This bracket carries one end of a router jig's sliding guide set and sets its height. Datum: the clamping stud's axis, where it crosses the floor of the housing's upright channel; x outwards, y to the rear, z up.

- Channel: 19 mm wide, with 45° flanks from y ±6.5 at x 0 to y ±9.5 at x −3. It runs from z −50 to +35. The jig's body begins at x −15.8, and its top is at z +40.5, under the arm.
- The M6 stud reaches x −12 and pulls the bracket outwards.
- The bracket moves 14 mm down and 24.5 mm up.
- A block with a 19.3 × 5.0 mm tunnel, 61 mm long, slides along y, centred on x −9.5, z +60. Its front face is set between y −112.5 and −78.5, and it comes off forwards.
- A mark must show in the block's window, 17 to 51 mm behind that face.
- Mishap load: 100 N down at y −141, without breaking.
- 5,000 a year of this hand.

The mishap load settles the material. The arm is 19 mm wide and 4.8 mm thick at its middle, slightly less at its drafted edges, to slide in the tunnel. At the leg's front, y −9.5, the moment is 100 × 131.5 = 13,150 N·mm. Over a section modulus of about 66 mm³ that is 200 MPa. Die-cast aluminium would yield at about 160 MPa and stay bent, though with a strength of about 320 MPa it wouldn't break either; zinc alloy comes close to yield but doesn't break. So zinc is chosen to keep the arm straight, which is more than the brief asks.

The leg has two 45° bevels that match the channel's flanks, and its face stays 0.5 mm off the floor, so the stud always pulls it into the vee. It reaches 30 mm below the stud, which leaves 40 mm in the channel at full height. Its inner face clears the body by 0.6 mm.

Three pockets core the leg to 3 mm walls and leave a 12 mm block of metal for the M6 thread. The index line is at y −61.5, the one place that stays in the window at both ends of travel.

The part in FreeCAD (millimetres):

```python
"""Bracket right.

The axes point as in the brief, but the origin is the whole jig's:
the brief's datum lies here at x 367.8, y 101.5, z 50.
"""

import math

import FreeCAD as App
import Part
from FreeCAD import Vector

DRAFT = 1
CORE_DRAFT = 2.5
PARTING_PLAY = 0.6
BODY_END = 352
HOUSING_WIDE = 19
PLATE = 3.2
HOUSING_X = BODY_END + HOUSING_WIDE
PLATE_X = HOUSING_X - PLATE
GUIDE_Z = 110  # middle plane of the arm and of the block's tunnel
ARM_WIDE, ARM_THICK, ARM_TIP = 19, 4.8, -5
ARM_X = PLATE_X - ARM_WIDE / 2
LEG_Y, LEG_WIDE, LEG_END, LEG_WALL = 101.5, 19, 20, 3
VEE, VEE_GAP = 3, 0.5  # the stud draws the leg into a 90 degree vee, clear of its floor
LEG_CORES = [(23, 44), (56, 78), (81, 105)]  # z from, to
INDEX_Y = 40  # index line: it stays in the block's window at both ends of travel
KNOB_Z = 50
STUD_D = 6
TICK_WIDE = 0.4


def rounded_wire(x, corners, radii):
    """A closed outline across X, its square (y, z) corners rounded to the radii."""
    points = [Vector(x, y, z) for y, z in corners]
    arcs = []
    for i, radius in enumerate(radii):
        point = points[i]
        to_last = (points[i - 1] - point).normalize()
        to_next = (points[(i + 1) % len(points)] - point).normalize()
        middle = point + (to_last + to_next) * (radius * (1 - math.sqrt(0.5)))
        arcs.append((point + to_last * radius, middle, point + to_next * radius))
    edges = []
    for i, (start, middle, end) in enumerate(arcs):
        edges.append(Part.LineSegment(arcs[i - 1][2], start).toShape())
        edges.append(Part.Arc(start, middle, end).toShape())
    return Part.Wire(edges)


def leg_relief(height):
    """The leg is set back to clear the body, and bears on its two bevels."""
    half = LEG_WIDE / 2
    x0, x1 = ARM_X - ARM_WIDE, BODY_END + PARTING_PLAY
    vee = [
        (PLATE_X, half + 1),
        (PLATE_X - VEE - 1, half + 1),
        (PLATE_X - VEE_GAP, half - VEE + VEE_GAP),
        (PLATE_X - VEE_GAP, -(half - VEE + VEE_GAP)),
        (PLATE_X - VEE - 1, -(half + 1)),
        (PLATE_X, -(half + 1)),
    ]
    body_side = Part.makeBox(x1 - x0, LEG_WIDE + 2, height, Vector(x0, LEG_Y - half - 1, 0))
    outline = Part.makePolygon([Vector(x, LEG_Y + y, 0) for x, y in vee + vee[:1]])
    return body_side.fuse(Part.Face(outline).extrude(Vector(0, 0, height)))


def leg_core(z0, z1):
    """A drafted pocket in the leg, open towards the body."""
    inner = BODY_END + PARTING_PLAY
    floor = PLATE_X - VEE_GAP - LEG_WALL
    half = LEG_WIDE / 2 - LEG_WALL

    def section(x):
        inset = (x - inner) * math.tan(math.radians(CORE_DRAFT))
        y0, y1 = LEG_Y - half + inset, LEG_Y + half - inset
        low, high = z0 + inset, z1 - inset
        corners = [(y0, low), (y1, low), (y1, high), (y0, high)]
        return rounded_wire(x, corners, [2 - inset] * 4)

    core = Part.makeLoft([section(inner), section(floor)], True, True)
    floor_edges = [e for e in core.Edges if e.CenterOfMass.x > floor - 0.01]
    return core.makeFillet(0.8, floor_edges)


def bracket_casting():
    top, front, back = GUIDE_Z + ARM_THICK / 2, LEG_Y - LEG_WIDE / 2, LEG_Y + LEG_WIDE / 2

    def section(x):
        inset = abs(x - ARM_X) * math.tan(math.radians(DRAFT))
        corners = [
            (ARM_TIP + inset, top - ARM_THICK + inset),
            (front + inset, top - ARM_THICK + inset),
            (front + inset, LEG_END + inset),
            (back - inset, LEG_END + inset),
            (back - inset, top - inset),
            (ARM_TIP + inset, top - inset),
        ]
        radii = [1 - inset] * 6
        radii[1] = 1 + inset  # inside corner between arm and leg
        return rounded_wire(x, corners, radii)

    sections = [section(x) for x in (ARM_X - ARM_WIDE / 2, ARM_X, PLATE_X)]
    bracket = Part.makeLoft(sections, True, True)
    bracket = bracket.cut(leg_relief(top - ARM_THICK - 1))
    for z0, z1 in LEG_CORES:
        bracket = bracket.cut(leg_core(z0, z1))
    tick = Part.makeBox(
        2 * ARM_WIDE,
        TICK_WIDE,
        0.4,
        Vector(ARM_X - ARM_WIDE, INDEX_Y - TICK_WIDE / 2, top - 0.4),
    )
    return bracket.cut(tick)


stud_hole = Part.makeCylinder(
    STUD_D / 2,
    4 * ARM_WIDE,
    Vector(PLATE_X - 2 * ARM_WIDE, LEG_Y, KNOB_Z),
    Vector(1, 0, 0),
)

result = bracket_casting().cut(stud_hole)
Part.show(result)
```
